- Frame round the 3 U rack of a benchtop instrument. It is also the front handle when two people lift the 26 kg station.
- Datum: centre of the rack, on the face of its mounting strips (mm).
- Rack plates: together 213 wide, 128.4 high and 2.5 thick, on that face. They must come out forward with the frame in place, and should look flush with it.
- Mounting strips: 228 × 20, centred 67.5 above and below the datum. The frame lies on them and should hide them. They have 6 mm holes in line with the front panel's four.
- Front panel: 4 behind the datum face, with four 4.5 mm holes on 210 × 142 to hold the frame from behind. No screw may show.
- Load: 250 N upward from the fingers of one hand or two.
- 300 a year, for indoor use.

Trim and handle are one piece here: a 2.5 mm sheet whose lower edge is bent outward. That thickness brings the frame flush with the rack plates. It is lasered from DC01, bent once and powder coated.

A plain sheet would have nothing to hold it from behind, and could not serve as a handle. So four M4 × 12 studs are welded to its back before coating, on 210 × 142 about the datum, and their threads are masked from the powder. They pass through the strips and the front panel to nuts behind, so no screw shows. The strips take up 4 mm of their length, which leaves 8 mm for the panel, washer and nut. Their weld feet, 5.5 mm across, sit in the strips' 6 mm holes, so the frame lies flat.

The opening is 213.9 × 129.4 mm, which leaves about 0.5 mm round the plates, so they pull out freely. The frame is 240 mm wide and covers the strips by 6 mm at each end.

The lip is 30 mm long and slopes down and outward at 45°. Its edge stands 25 mm from the front panel, so fingers reach up behind it and cannot slip off forward.

The worst lift acts at the tip, 23 mm out from the bend. There the section modulus is 240 × 2.5²/6 = 250 mm³, and the stress 250 × 23/250 = 23 MPa, which the lip bears; the frame's sides are to be lift-tested. The lip's free corners are rounded to 20 mm for the hands.

The part in OpenSCAD (millimetres):

```openscad
// Bezel.

$fn = 96;
eps = 0.01;

STEP = 5.08;
PLATE_H = 128.4;
PLATE_T = 2.5;
WIDE = 14;
NARROW = 7;
DRIVE = 21;
RACK_W = (WIDE + NARROW + DRIVE) * STEP;
BEZEL_W = 240;
BEZEL_H = 158;
BEZEL_GAP = 0.5;
LIP = 30;
LIP_ANGLE = 45;
LIP_R = 20;
STUD_PITCH = [210, 142];
STUD_D = 4;
STUD_L = 12;
STUD_FOOT = [5.5, 0.8];  // diameter, thickness

knee = [-BEZEL_H / 2 - 1, 0];
tip = knee + LIP * [-cos(LIP_ANGLE), sin(LIP_ANGLE)];

function arc(c, r, from, to, n = 12) =
    [for (i = [0:n]) let (a = from + (to - from) * i / n) c + r * [cos(a), sin(a)]];

// Section of a bent sheet that lies above its outer line, with inner bend radius r.
module folded(t, r) {
    bend = knee + (r + t) * [tan(LIP_ANGLE / 2), 1];
    polygon(concat(
        [tip],
        arc(bend, r + t, 270 - LIP_ANGLE, 270),
        [[BEZEL_H / 2, 0], [BEZEL_H / 2, t]],
        arc(bend, r, 270, 270 - LIP_ANGLE),
        [tip + t * [sin(LIP_ANGLE), cos(LIP_ANGLE)]]
    ));
}

// Waste outside the rounded corner at the +x end of the lip, in the plane of the lip.
module lip_corner() {
    translate([0, 0, -eps])
        linear_extrude(PLATE_T + 2 * eps)
            difference() {
                translate([BEZEL_W / 2 - LIP_R, -eps])
                    square([LIP_R + eps, LIP_R + eps]);
                translate([BEZEL_W / 2 - LIP_R, LIP_R])
                    circle(LIP_R);
            }
}

// Weld stud M4 x 12, pointing back from the sheet; its foot sits in the strip's hole.
module stud() {
    translate([0, 0, -STUD_L])
        cylinder(d = STUD_D, h = STUD_L + eps);
    translate([0, 0, -STUD_FOOT[1]])
        cylinder(d = STUD_FOOT[0], h = STUD_FOOT[1] + eps);
}

for (x = [-1, 1], y = [-1, 1])
    translate([x * STUD_PITCH[0] / 2, y * STUD_PITCH[1] / 2, 0])
        stud();

difference() {
    rotate([90, 0, 90])
        linear_extrude(BEZEL_W, center = true)
            folded(PLATE_T, PLATE_T);

    translate([0, tip[0], tip[1]])
        rotate([-LIP_ANGLE, 0, 0])
            for (side = [0, 1])
                mirror([side, 0, 0])
                    lip_corner();

    cube([RACK_W + BEZEL_GAP, PLATE_H + 2 * BEZEL_GAP, 4 * PLATE_T], center = true);
}
```
